- Joins the light of three LEDs into one beam for a microscope attachment. 200 a year.
- Datum: the front face, against the housing, and the beam axis, square to it.
- Housing: M4 threads 22 mm above the axis, ±12 mm sideways. A 32 mm lens tube on the axis reaches 6 mm into the block.
- LEDs: 29, 55 and 81 mm behind the face, shining in from one side. Their 20 mm boards sit on a heat sink 35 mm from the axis; LED domes stand 4.1 mm in from the sink's face, and wires leave upward.
- Sink: located by 3 mm dowels 15 mm back, 11 mm below the axis, and 95 mm back, 7 mm above.
- Collector lenses: 18 mm, seated 21 mm from the axis.
- Mirrors: three, 28 x 20 x 1 mm, upright at 45°, inserted from above.
- Beam: 16 mm.
- Also carried: base plate 21.7 mm below the axis, lid 16 mm above, circuit board on the side away from the sink.
- The rear cover leaves 106 mm of length.

Three LEDs, three collectors and three mirrors have to share one axis, so I cut the lens and mirror seats and the sink's dowel holes into a single block. It is milled from 6061-T6, as 200 a year would not repay a casting die.

The block is 99 mm long, 54 mm wide and 37.7 mm high. A 16 mm bore carries the beam, and three side ports meet it. Each port steps from 25 mm for the LED board to 18.1 mm for the collector, then to 16 mm. At 26 mm spacing, 1 mm of metal is left between the LED recesses. Notches 10 mm wide let the wires out at the top.

The mirrors stand against one wall of 9 mm wide slots, open above. Such a slot takes a cutter stout enough for its 26 mm depth, and its round ends lie beyond the glass. Between slots, 26 x sin 45° - 9 = 9.4 mm remains.

In front, an 8 mm thick flange rises above the body for the two M4 screws. The lens tube enters a 32 mm bore, which centres the block on the housing.

The part in build123d (millimetres):

```python
"""Lamp block. The front face lies at x = 103 and the beam axis runs along x at y = 0, z = 24; the heat sink is on the +y side."""

from build123d import *

SHEET = 2.28
BEAM_Z = 24
TONGUE_X = 103
DOWEL = (3, 10)
DOWEL_DEPTH = 6
DOWEL_TIGHT = 2.98
BLOCK_END, BLOCK_Y, BLOCK_TOP, FLANGE = 202, (-19, 35), 40, (8, 51)
LAMP_X = [132 + 26 * k for k in range(3)]
BEAM_D = 16
COLLECTOR_D = 18
COLLECTOR_Y = 21
LED_ROOM = (25, 6)
COMBINER, COMBINER_SLOT, WIRE_WAY = (28, 1, 20), 9, (10, 3)
TUBE_D = 32
TUBE_X = 81.5
TUBE_L = 27.5
FLANGE_SCREWS = [(12, 46), (-12, 46)]
BASE_SCREWS = [(x, y) for x in (112, 171) for y in (-12, 28)]
LID_SCREWS = [(123, 13), (195, -10)]
SINK_SCREWS = [(118, 35), (198, 13)]
SINK_DOWELS = [(118, 13), (198, 31)]
BOARD_SCREWS = [(120, 10), (192, 10), (133, 35), (159, 35)]
LOW = (Align.CENTER, Align.CENTER, Align.MIN)
HIGH = (Align.CENTER, Align.CENTER, Align.MAX)
CUT = Mode.SUBTRACT


def span(x0, x1, y0, y1, mode=Mode.ADD):
    with Locations((x0, y0)):
        Rectangle(x1 - x0, y1 - y0, align=Align.MIN, mode=mode)


def holes(plane, points, d, depth, sink=0):
    """Holes into the face that `plane` lies on; sink: the diameter of a 90 degree countersink."""
    with Locations(plane), Locations(*points):
        Cylinder(d / 2, depth, align=HIGH, mode=CUT)
        if sink:
            Cone(0, sink / 2, sink / 2, align=HIGH, mode=CUT)


def dowel_seats(plane, points):
    """Reamed for the press fit, and drilled on beyond it."""
    holes(plane, points, DOWEL_TIGHT, DOWEL_DEPTH)
    holes(plane, points, DOWEL[0] - 0.2, DOWEL_DEPTH + 1)


def level(z):
    return Plane.XY.offset(z)


COMBINERS = [Location((x, 0), 45) for x in LAMP_X]

with BuildPart() as block:
    for end, top in ((BLOCK_END, BLOCK_TOP), (TONGUE_X + FLANGE[0], FLANGE[1])):
        with BuildSketch(level(SHEET)):
            span(TONGUE_X, end, *BLOCK_Y)
        extrude(amount=top - SHEET)
    with BuildSketch(level(BEAM_Z - COMBINER[2] / 2)), Locations(*COMBINERS), Locations((0, COMBINER_SLOT / 2 - COMBINER[1])):
        SlotCenterToCenter(COMBINER[0], COMBINER_SLOT)
    extrude(amount=BLOCK_TOP, mode=CUT)
    front = Plane((TONGUE_X, 0, 0), x_dir=(0, 0, 1), z_dir=(-1, 0, 0))
    holes(front, [(BEAM_Z, 0)], TUBE_D, TUBE_X + TUBE_L - TONGUE_X)
    holes(front, [(BEAM_Z, 0)], BEAM_D, LAMP_X[-1] - TONGUE_X)
    holes(front, [(z, y) for y, z in FLANGE_SCREWS], 4.5, FLANGE[0])
    side, ports = Plane((0, BLOCK_Y[1], 0), x_dir=(0, 0, 1), z_dir=(0, 1, 0)), [(BEAM_Z, x) for x in LAMP_X]
    for d, depth in (LED_ROOM, (COLLECTOR_D + 0.1, BLOCK_Y[1] - COLLECTOR_Y), (BEAM_D, BLOCK_Y[1])):
        holes(side, ports, d, depth)
    with Locations(*[(x, BLOCK_Y[1], BEAM_Z) for x in LAMP_X]):  # ways out for the LED wires
        Box(WIRE_WAY[0], 2 * WIRE_WAY[1], BLOCK_TOP, align=LOW, mode=CUT)
    holes(side, [(z, x) for x, z in SINK_SCREWS], 3, 8)
    dowel_seats(side, [(z, x) for x, z in SINK_DOWELS])
    holes(Plane.XZ.offset(-BLOCK_Y[0]), BOARD_SCREWS, 3, 7.5)
    holes(level(SHEET + 7), BASE_SCREWS, 3, 7)
    holes(level(BLOCK_TOP), LID_SCREWS, 3, 7)

result = block.part
```
